The left half of a walking toy's body carries its drive and left-hand pivots. Given as (rearward,up) from the output shaft and outward from the mid-plane, in mm, it meets: 2.0 shafts at (0,0) and (-1.4,10.3), gear backs 0.5 and 6.3 out; a 6x14 motor 3.0 out, falling 13° rearward, its face 10.8 from the second shaft; a 23.6 crank wheel 9.8 out, its 4.4 hub reaching in to 8.0; a 2.2 guide pin at (-14.7,1.5), tip 9.7 out; shoulder parts bored 4.8 at (27.3,-0.3), 14.5 to 20.8 out, kept on by a 2.2 x 6.5 washer-head tapping screw; the tail's eye for a 3.0 bar at (21.5,14.7), ending 4.25 out; an 8.3 roller bored 3.2 at (21.4,-8.3), ending 2.8 out; a rear plate 4 thick at its holes, its front face 36.3 rearward, holed 3.2, 7.3 up and out; two motor leads. The right half has 1.6 pins at (-11.7,-4.3) and (31.4,10.2) and 2.2 screw threads at (-15.2,11.6) and (12.2,-2.7); loads are 59 g and 5 mN m at the crank, 200,000 a year.

Shafts, motor and pivots must stand true to each other, so one ABS moulding, parted at the mid-plane and drawn along the shafts, forms all their seats. Walls are 1.2 mm.

The output shaft runs in a 2.2 mm hole that is parallel for 2.9 mm and opens to 2.4 at its inner end. The second shaft sits in a 2.05 mm hole. The motor snaps between ribs whose lips stand 5.3 mm apart, 0.35 mm under the can on each side. Windows in the flank let the mould form these lips without a slide. The rear plate's peg does need one: it points across the draw, and the wall between it and the mid-plane leans 0.13 mm the wrong way for a stepped parting.

The leads wind round a 3 mm post that reaches 2 mm past the mid-plane, so a pull on them doesn't reach the motor. A 3 mm stub makes this half of the tail's bar. The shoulder turns on a 4.6 mm boss, and a rib behind it stops the inner shoulder part from tipping. The screws' heads sit in wells, 3 mm from the mid-plane.

CAD program (build123d, mm):

```python
"""Case left."""

import math
from functools import cache
from build123d import *

WALL, DRAFT, RIB_DRAFT = 1.2, 1, 0.6
PLAY, TIGHT = 0.2, 0.08  # on the diameter of a running fit, and of a clip or crush fit
SLIP, RIB_L = 0.04, 1  # a pin slips into its drafted socket and crushes three thin ribs over this length, so that a thumb closes it
LEAD = 0.3
BAR, PIN, SEAT = 3, 1.6, 2.9  # hinge bars, locating pins, and the length of a seat without draft
HOOD = [(-25, 12.2, 5, 12, 6.2, 11.3), (-23.3, 13.9, 6.6, 13.4, 9.2, 11.7), (-20, 16.1, 8, 15.1, 11.2, 12.9), (-15, 18.6, 8.6, 17.2, 11.6, 15.2),
        (-8, 20.5, 8.5, 19.1, 11.8, 16.7), (0, 20.9, 8.5, 19.3, 12, 16.8), (7.5, 20.3, 8.5, 18.7, 11.9, 16.4), (14, 16.2, 8, 15.4, 11, 13.8)]
HOOD_FLOOR = 6.7
BELLY = [(-21, 11.2), (-22.2, 6.9), (-18.3, 1.7), (-18, -2.7), (-9, -9.3), (-2.3, -11), (5.7, -11), (8.2, -6.8), (20, -7.3), (24, 15.5), (-4, 15.5)]
CHEST = [(13.3, 4), (13.9, -7), (18, -11.7), (25.3, -11.3), (29.3, -7), (32.7, 4), (34.7, 15.7), (33.7, 19), (24.3, 20), (16.3, 10.7)]
RUMP = [(24, -11), (33, -8.7), (35.3, -1), (32.3, 5), (24, 5)]
BELLY_Z, CHEST_Z, RUMP_Z = 9.5, 13, 7
ARCH_R = 12.4
EYE = [(29.8, 17), (34.2, 15.5), (36, 23.2), (30.3, 25)]
EYE_WINDOW = [(31.5, 20.2), (33.8, 19.8), (34.4, 22.4), (31.6, 23.2)]
EYE_Z = (7.7, 9.7)
CREST = [(-15, 18.2), (-10.8, 19.4), (-10.8, 21.3), (-12, 21.3), (-12.2, 22.8), (-14.8, 22.8)]
HOOD_PIP = [(-5, 18.6), (-2.4, 18.6), (-2.4, 20.2), (-5, 20.2)]
SIDE_PEG, SIDE_PEG_Z = (-6.3, 14.8), 19.6
GUIDE = (-14.7, 1.5)  # the boss of the lever's roller
SHOULDER, SHOULDER_D = (27.3, -0.3), 4.6
TAIL_ROOT = (21.5, 14.7)
TAIL_GAP = [(15.2, 12.3), (40, 12.3), (40, 30), (15.2, 30)]
YOKE_PEG_Y, YOKE_PEG_Z, YOKE_PEG_D, YOKE_X = 7.3, 7.3, 3.2, 36.3  # one peg at the rear of each half
CASE_SCREWS = [(-15.2, 11.6), (12.2, -2.7)]
DETENTS = [(-18.2, 9.6), (-12.2, 13.6)]
CASE_PINS = [(-11.7, -4.3), (31.4, 10.2)]
ROLLER, ROLLER_D, ROLLER_W = (21.4, -8.3), 8.3, 5.6  # a loose roller under the chest, clear of the floor as the toy walks
SCREW_D = 2.2
CASE_SCREW_L = 9.5
PILOT_D, PILOT_DRAFT, SCREW_SEAT, WELL_D = 1.85, 0.8, 3, 4.8
LEAD_POST, LEAD_POST_Z = (30.2, -1.5), -2  # it stands in the left half and reaches past the seam; the leads are wound round it, so that a pull on the tail doesn't reach the motor's tags
MODULE = 0.4
PINION_TEETH = 12
WHEEL_TEETH = 40
COMPOUND_L = 3.4
HUB_L = 2.5
JOURNAL_D = 4
SHAFT_D = 2
IDLER_L = 16
IDLER_ANGLE, MOTOR_ANGLE = 98, -13
CENTRES = MODULE * (PINION_TEETH + WHEEL_TEETH) / 2
IDLER = (CENTRES * math.cos(math.radians(IDLER_ANGLE)), CENTRES * math.sin(math.radians(IDLER_ANGLE)))
CROWN_Z, SECOND_Z, THIRD_Z, OUTPUT_Z, MOTOR_Z = 6.3, 0.5, -1.3, -3.1, 3  # the gears' backs and the motor's axis
MOTOR_D = 6
MOTOR_L = 14
MOTOR_R = 10.8
CRADLE, CRADLE_WINDOW = (16.5, 22.5), (14, 26.8)  # along the motor's axis
HUB_D, HUB_Z = 4.4, 8  # the wheel's hub reaches into a well in the case
LEVER_Z = 13.6
GUIDE_PIN = 2.2
GUIDE_PIN_L = 7
ROLLER_L = 3.1
FORK_Z = 15.7
FORK_WEB = 1.2
COLLAR_D = 8.4
HUB_T = 3.1
DISC_Z = 17.7
WEB_R = COLLAR_D / 2 + WALL  # the web of the fork, the inner shoulder part, which a pin on the walking lever rocks; the outer part's collar sits on it
BOSS_FOOT, BOSS_END = FORK_Z - FORK_WEB - PLAY / 2, DISC_Z + HUB_T + PLAY / 2  # fork and shoulder run between these, too close for the fork to tip off the lever's pin
LINK_HALF = 4.25
YOKE_T = 5  # the rear plate at its middle; it is 4 at the pegs, which stand 0.5 out behind it
CUT = Mode.SUBTRACT


def turned(point, angle, about=(0, 0)):
    c, s = math.cos(math.radians(angle)), math.sin(math.radians(angle))
    return about[0] + c * point[0] - s * point[1], about[1] + s * point[0] + c * point[1]


def heading(a, b):
    return math.degrees(math.atan2(b[1] - a[1], b[0] - a[0]))


def lean(height, angle=DRAFT):
    return abs(height) * math.tan(math.radians(angle))


def box(x0, x1, y0, y1):
    return [(x0, y0), (x1, y0), (x1, y1), (x0, y1)]


def inset(outline, by):
    """The outline with each side moved in."""
    sides = list(zip(outline, outline[1:] + outline[:1]))
    way = math.copysign(1, sum(a[0] * b[1] - a[1] * b[0] for a, b in sides))
    normals = [turned((0, way), heading(a, b)) for a, b in sides]
    mitres = [(m[0] + n[0], m[1] + n[1], 1 + m[0] * n[0] + m[1] * n[1]) for m, n in zip(normals[-1:] + normals, normals)]
    return [(x + by * u / k, y + by * v / k) for (x, y), (u, v, k) in zip(outline, mitres)]


def ring(outline, z, corner=0):
    wire = Wire.make_polygon([(x, y, z) for x, y in outline])
    if not corner:
        return wire
    edges, ends = [], []
    for a, b, c in zip(outline[-1:] + outline, outline, outline[1:] + outline[:1]):
        a, b, c = Vector(*a, z), Vector(*b, z), Vector(*c, z)
        back = min(corner, (a - b).length * 0.4, (c - b).length * 0.4)
        ends.append((b + (a - b).normalized() * back, b + (c - b).normalized() * back, b - a))
    for (start, end, way), (following, _, _) in zip(ends, ends[1:] + ends[:1]):
        edges += [Edge.make_tangent_arc(start, way, end), Edge.make_line(end, following)]
    return Wire(edges)


def hull(levels, corner=0, ruled=True):
    """A loft through outlines, each given with its height."""
    return Solid.make_loft([ring(outline, z, corner) for z, outline in levels], ruled)


def slab(outline, z0, z1, bevel=0, wall=0, draft=DRAFT, corner=0):
    """A block that narrows from z0 to z1, its far edge bevelled. With wall: the room inside it, open at z0."""
    way = math.copysign(1, z1 - z0)
    top, bevel = z1 - way * wall, max(bevel - 0.6 * wall, 0)
    levels = [(z0 - way * bool(wall), wall - lean(bool(wall), draft)), (top - way * bevel, wall + lean(top - way * bevel - z0, draft))]
    levels += [(top, levels[1][1] + bevel)] * bool(bevel)
    return hull([(z, inset(outline, by)) for z, by in levels], corner)


def post(at, d, z0, z1, draft=DRAFT):
    """A boss or core pin, d across at z0 and narrowing toward z1."""
    foot = Plane((*at, z0), x_dir=(1, 0, 0), z_dir=(0, 0, z1 - z0))
    return Solid.make_cone(d / 2, d / 2 - lean(z1 - z0, draft), abs(z1 - z0), foot) if draft else Solid.make_cylinder(d / 2, abs(z1 - z0), foot)


def lathe(profile, at, z0, z1):
    foot = Plane((*at, z0), x_dir=(1, 0, 0), z_dir=(0, 0, z1 - z0))
    return foot * Solid.revolve(Face(Wire.make_polygon([(r, 0, z) for r, z in profile])), 360, Axis.Z)


def peg(at, d, z0, z1):
    """A pin with a lead-in at z1."""
    high, lead = abs(z1 - z0), min(LEAD, d / 8)
    return lathe([(0, 0), (d / 2, 0), (d / 2, high - LEAD), (d / 2 - lead, high), (0, high)], at, z0, z1)


def socket(at, d, z0, z1, draft=0):
    """A hole with a lead-in at its mouth, z0."""
    high = abs(z1 - z0)
    return lathe([(0, 0), (d / 2 + LEAD / 2, 0), (d / 2, LEAD), (d / 2 - lean(high, draft), high), (0, high)], at, z0, z1)


def gripper(at, d, z0, z1, pin=None, grip=RIB_L):
    """A socket for a pin of d that enters so far. Three thin ribs without draft run down to z1, and the last of the pin's shank crushes them over grip."""
    deep, tip, foot = abs(z1 - z0), (d - TIGHT) / 2, d / 2 + PLAY
    start = deep - grip if pin is None else pin - LEAD - grip
    rib = [(tip, 0), (foot, tip - foot), (foot, foot - tip)]
    ribs = [slab([turned(p, angle, at) for p in rib], z0 + math.copysign(max(start, LEAD), z1 - z0), z1, draft=0) for angle in (90, 210, 330)]
    return socket(at, d + SLIP + 2 * lean(deep, RIB_DRAFT), z0, z1, RIB_DRAFT).cut(*ribs)


def rod(start, way, d, length):
    return Solid.make_cylinder(d / 2, length, Plane(start, z_dir=way))


def hood(wall=0):
    """The carapace, or with wall the room in it."""
    sections = []
    for k, (x, ridge, crown_z, crown_y, flank_z, flank_y) in enumerate(HOOD):
        end = k in (0, len(HOOD) - 1)
        x, down = x - math.copysign(wall, x) * (1 if end else 0.5 * (k == 1)), wall * (0.6 if k == 0 else 1.15)
        floor, sag = HOOD_FLOOR + wall, ridge - crown_y
        x_at = lambda z: x - z * math.copysign(lean(1, 2), x)
        corners = [(floor, -1), (floor + lean(flank_z, 2), flank_z - wall), (flank_y - down / 2, flank_z - wall), (crown_y - down, crown_z - wall / 3), (ridge - down + 0.04, -1)]
        a, b, c, d, e = [Vector(x_at(z), y, z) for y, z in corners]
        middle = Vector(x_at(crown_z / 2), ridge - down - 0.36 * sag, crown_z / 2)
        sections.append(Wire([Edge.make_line(a, b), Edge.make_line(b, c), Edge.make_line(c, d), Edge.make_three_point_arc(d, middle, e), Edge.make_line(e, a)]))
    return Solid.make_loft(sections)


def wheel_arch(wall=0):
    with BuildSketch(Plane.XY.offset(BELLY_Z - wall)) as arch:
        Circle(ARCH_R + wall)
        Polygon(*box(0, 18, 0, ARCH_R + wall), align=None)
    return Solid.extrude_taper(arch.sketch.face(), (0, 0, 6), -DRAFT)


def along_motor(x0, x1, y0, y1):
    return [turned(p, MOTOR_ANGLE, IDLER) for p in box(x0, x1, y0, y1)]


@cache
def case_half(left):
    """One half of the gearbox. The left one holds the motor and has the screws' seats; the right one takes their threads."""
    gap, can_r, rear_face = LINK_HALF + PLAY, MOTOR_D / 2, MOTOR_R + MOTOR_L
    axle, idler = (SECOND_Z + PLAY, CROWN_Z + PLAY / 4) if left else (HUB_L - OUTPUT_Z + PLAY, COMPOUND_L - THIRD_Z + PLAY)
    stop = LEVER_Z + ROLLER_L - GUIDE_PIN_L
    with BuildPart() as room:
        add(hood(WALL))
        add(wheel_arch(WALL), mode=CUT)
        add([slab(BELLY, 0, BELLY_Z, 2.4, WALL), slab(CHEST, 0, CHEST_Z, 1.6, WALL), slab(RUMP, 0, RUMP_Z, 1.5, WALL)])
        # Bosses and ribs that stand in the room
        add([post((0, 0), 7, CROWN_Z + 0.5 if left else axle, CHEST_Z, -DRAFT), post(IDLER, 4.4, idler, CHEST_Z, -DRAFT)], mode=CUT)
        add([post(at, WELL_D + 2, -1, CHEST_Z + 1, -DRAFT) for at in CASE_SCREWS], mode=CUT)
        add([post(at, 3.8, -1, CHEST_Z, -DRAFT) for at in CASE_PINS], mode=CUT)
        add([post(TAIL_ROOT, 4.2, gap, CHEST_Z + 1, -DRAFT), post(ROLLER, 4.4, ROLLER_W / 2 + PLAY, CHEST_Z + 1, -DRAFT)], mode=CUT)
        add(slab([turned(p, 25, CASE_SCREWS[0]) for p in box(-1.6, 1.6, 2, 7)], -1, CHEST_Z, draft=-RIB_DRAFT), mode=CUT)
        add(post(LEAD_POST, BAR, -1 if left else PLAY - LEAD_POST_Z, CHEST_Z, -DRAFT), mode=CUT)
        if left:
            add(post((0, 0), 4, axle, CHEST_Z, -RIB_DRAFT), mode=CUT)
            add(slab(along_motor(MOTOR_R - 0.6, rear_face + 0.6, -0.5, 0.5), MOTOR_Z + can_r, CHEST_Z, draft=-RIB_DRAFT), mode=CUT)
            add([slab(along_motor(x - 0.5, x + 0.5, -1.2, 1.2), MOTOR_Z + 1, CHEST_Z, draft=-RIB_DRAFT) for x in (MOTOR_R - 0.6, rear_face + 0.6)], mode=CUT)
            add([slab(along_motor(*CRADLE, side * (can_r - 0.35), side * (can_r + 1.05)), 0.5, CHEST_Z, draft=-RIB_DRAFT) for side in (-1, 1)], mode=CUT)
        else:
            add(slab(along_motor(MOTOR_R + 3, rear_face - 1, -0.5, 0.5), can_r - MOTOR_Z, CHEST_Z, draft=-RIB_DRAFT), mode=CUT)
    with BuildPart() as half:
        add(hood())
        add(wheel_arch(), mode=CUT)
        add([slab(BELLY, 0, BELLY_Z, 2.4), slab(CHEST, 0, CHEST_Z, 1.6), slab(RUMP, 0, RUMP_Z, 1.5)])
        split(bisect_by=Plane.XY)
        add(slab(TAIL_GAP, -1, gap), mode=CUT)
        # Pivots, pegs and the eye
        add([post(GUIDE, 5, 5.5, LEVER_Z - PLAY), post(TAIL_ROOT, 4.3, gap, BELLY_Z - 0.4)])
        add([post(SHOULDER, 6.5, 10.5, BOSS_FOOT), post(SHOULDER, SHOULDER_D, FORK_Z - FORK_WEB - 0.5, BOSS_END, RIB_DRAFT)])
        add(slab([turned(p, 0, SHOULDER) for p in box(0, WEB_R, -WALL / 2, WALL / 2)], RUMP_Z - 0.5, BOSS_FOOT, draft=RIB_DRAFT))  # a rib that backs the fork's web
        add([post(SIDE_PEG, 4, 11.2, 16), post(SIDE_PEG, 3.3, 15, SIDE_PEG_Z)])
        add([slab(EYE, *EYE_Z), slab(EYE, gap, EYE_Z[0], draft=0) & slab(box(29, 37, 15, 19.7), 0, CHEST_Z, draft=0), slab(CREST, 0, 1.4, 0.4), slab(HOOD_PIP, 3, 8.8, 0.4)])
        rear = Plane((33, YOKE_PEG_Y, YOKE_PEG_Z), x_dir=(0, 1, 0), z_dir=(1, 0, 0))
        add([rear * post((0, 0), 4.4, -0.5, YOKE_X - 33, 0), rear * peg((0, 0), YOKE_PEG_D, 0, YOKE_X - 33 + YOKE_T - 0.5)])
        add(room.part, mode=CUT)
        add([slab(EYE_WINDOW, EYE_Z[1], EYE_Z[0]), post(ROLLER, ROLLER_D + 0.9, 0, ROLLER_W / 2 + PLAY)], mode=CUT)
        add(slab(box(15, ROLLER[0] + ROLLER_D / 2 + 0.6, -14, ROLLER[1] - 0.5), 0, ROLLER_W / 2 + PLAY), mode=CUT)
        add([post(TAIL_ROOT, BAR, gap - SEAT, gap + 1, 0), post(TAIL_ROOT, BAR, gap - SEAT, 0, 3), post(ROLLER, BAR, ROLLER_W / 2 + 1, 0)])
        # Holes
        add([socket((0, 0), (SHAFT_D if left else JOURNAL_D) + PLAY, axle, BELLY_Z), socket((0, 0), HUB_D + 2.5 * PLAY, BELLY_Z, HUB_Z - PLAY)], mode=CUT)
        add([socket(IDLER, SHAFT_D + PLAY / 4, idler, IDLER_L / 2 + PLAY / 2), socket(SHOULDER, PILOT_D, BOSS_END, 11, PILOT_DRAFT)], mode=CUT)
        add([gripper(GUIDE, GUIDE_PIN, LEVER_Z - PLAY, stop, LEVER_Z - PLAY - stop, 2.5), post(GUIDE, 2.6, 4, stop - WALL)], mode=CUT)
        add([post(SIDE_PEG, 1.4, SIDE_PEG_Z, SIDE_PEG_Z - 3.5), *[post(at, 1, 12.5, 11, 0) for at in DETENTS]], mode=CUT)
        floor = SCREW_SEAT if left else CASE_SCREW_L - SCREW_SEAT + 0.5
        add([post(at, WELL_D - 0.2, floor, CHEST_Z + 1, -DRAFT) for at in CASE_SCREWS], mode=CUT)
        # Two windows in each flank; the left ones let the mould form the hooks of the motor's cradle
        add([slab(along_motor(*CRADLE_WINDOW, side * 1.7, side * (can_r - 0.02)), MOTOR_Z, CHEST_Z + 1, draft=-RIB_DRAFT) for side in (-1, 1)], mode=CUT)
        if left:
            add([socket(at, SCREW_D + PLAY, 0, floor) for at in CASE_SCREWS] + [gripper(at, PIN, 0, 3, 2.6) for at in CASE_PINS], mode=CUT)
            add(socket((0, 0), SHAFT_D + 2 * PLAY, axle, HUB_Z - PLAY - SEAT, RIB_DRAFT), mode=CUT)
            add(peg(LEAD_POST, BAR, 0, LEAD_POST_Z))
            add(rod((*turned((CRADLE[0] - 1, 0), MOTOR_ANGLE, IDLER), MOTOR_Z), (*turned((1, 0), MOTOR_ANGLE), 0), MOTOR_D - TIGHT / 4, CRADLE[1] - CRADLE[0] + 2), mode=CUT)
        else:
            add([socket(at, PILOT_D, 0, floor, PILOT_DRAFT) for at in CASE_SCREWS], mode=CUT)
            add([peg(at, PIN, 0, -2.6) for at in CASE_PINS])
    return half.part


result = case_half(True)
```
